In the hinge of an outdoor fuse cutout, each of two copper contact fingers warms under its share of 100 A and needs a spring behind it that keeps its force for decades; that makes 200,000 springs a year. From the trunnion's axis, the spring is held against the underside of a bronze plate, 32.5 mm up, whose front edge is 24 mm behind, in a milled seat 12.7 mm wide with a round rear end centred 38 mm behind; 4 mm rivets pass through 30 and 38 mm behind. The finger's rear face hangs 22 mm behind the axis, down to 1 mm above it, and the trunnion's lobe pushes it rearward 6 mm above the axis, where the spring should answer with roughly 30 N.

Stainless spring steel keeps its force where warm copper would slowly give way, and it needs no plating, as no current is meant to pass through it. The leaf is a stamped strip of 301, 12 × 0.76 mm, bent once. The program draws it as the lobe holds it, at a right angle; it must leave the tool with its legs wider apart, or it would not press at all.

- **Upright leg:** it lies flat against the finger's rear face and ends 4 mm above the axis, so it still backs the finger where the lobe presses.
- **Force:** unloaded, the leg stands 5° nearer the lobe. Pushed back, it moves 26 × tan 5° = 2.3 mm. The straight leg, the bend and the last 0.6 mm up to the rivet's 7 mm head all flex, which gives about 190,000 × 0.44 × 2.3 / (22.6³ / 3 + 5.5 × 24.9² + 0.6 × 26.1²) = 25 N, a sixth short of 30 N. Before the leaf is made, the 5° must become 6°, so 96° between the free legs; that gives 2.7 mm and about 30 N.
- **Bend:** 3.1 mm inside radius, four thicknesses, which suits hard strip.
- **Ends:** the corners have 5.5 mm radii. Square ones would not enter the round end of the seat; these clear it by about 0.15 mm.
- **Holes:** two, 4.2 mm across, for the rivets. The second one keeps the leaf from turning.

CAD program (build123d, mm):

```python
"""Backup leaf, drawn as the lobe holds it; free, its legs stand wider than this right angle."""

from build123d import *

LOBE_X = -20.5
HINGE_TOP = 41.5
PLATE_T = 9
FINGER_T = 1.52
FINGER_W = 12
FINGER_BACK = -44
FINGER_END = 1
BACKUP_T, BACKUP_R, BACKUP_CORNER = 0.76, 3.1, 5.5
RIVET_HOLE = 4.2
RIVET_X = (-38, -30)
PLATE_UNDER = HINGE_TOP - PLATE_T
BACKUP_X = LOBE_X - FINGER_T - BACKUP_T / 2
BACKUP_PATH = [(FINGER_BACK, PLATE_UNDER - BACKUP_T / 2), (BACKUP_X, PLATE_UNDER - BACKUP_T / 2), (BACKUP_X, FINGER_END + 3)]


def bent(path, t, width, radius, corner):
    """A strip along a middle line, with rounded corners at its ends."""
    with BuildPart() as strip:
        with BuildSketch(Plane.XZ):
            with BuildLine():
                FilletPolyline(path, radius=radius + t / 2)
            trace(line_width=t)
        extrude(amount=width / 2, both=True)
        if corner:
            ends = [(x, y, z) for x, z in (path[0], path[-1]) for y in (-width / 2, width / 2)]
            fillet([strip.edges().sort_by_distance(end)[0] for end in ends], corner)
    return strip.part


path = BACKUP_PATH
t = BACKUP_T
radius = BACKUP_R
corner = BACKUP_CORNER

with BuildPart() as leaf:
    add(bent(path, t, FINGER_W, radius, corner))
    with Locations([(x, 0, HINGE_TOP) for x in RIVET_X]):
        Hole(RIVET_HOLE / 2)

result = leaf.part
```
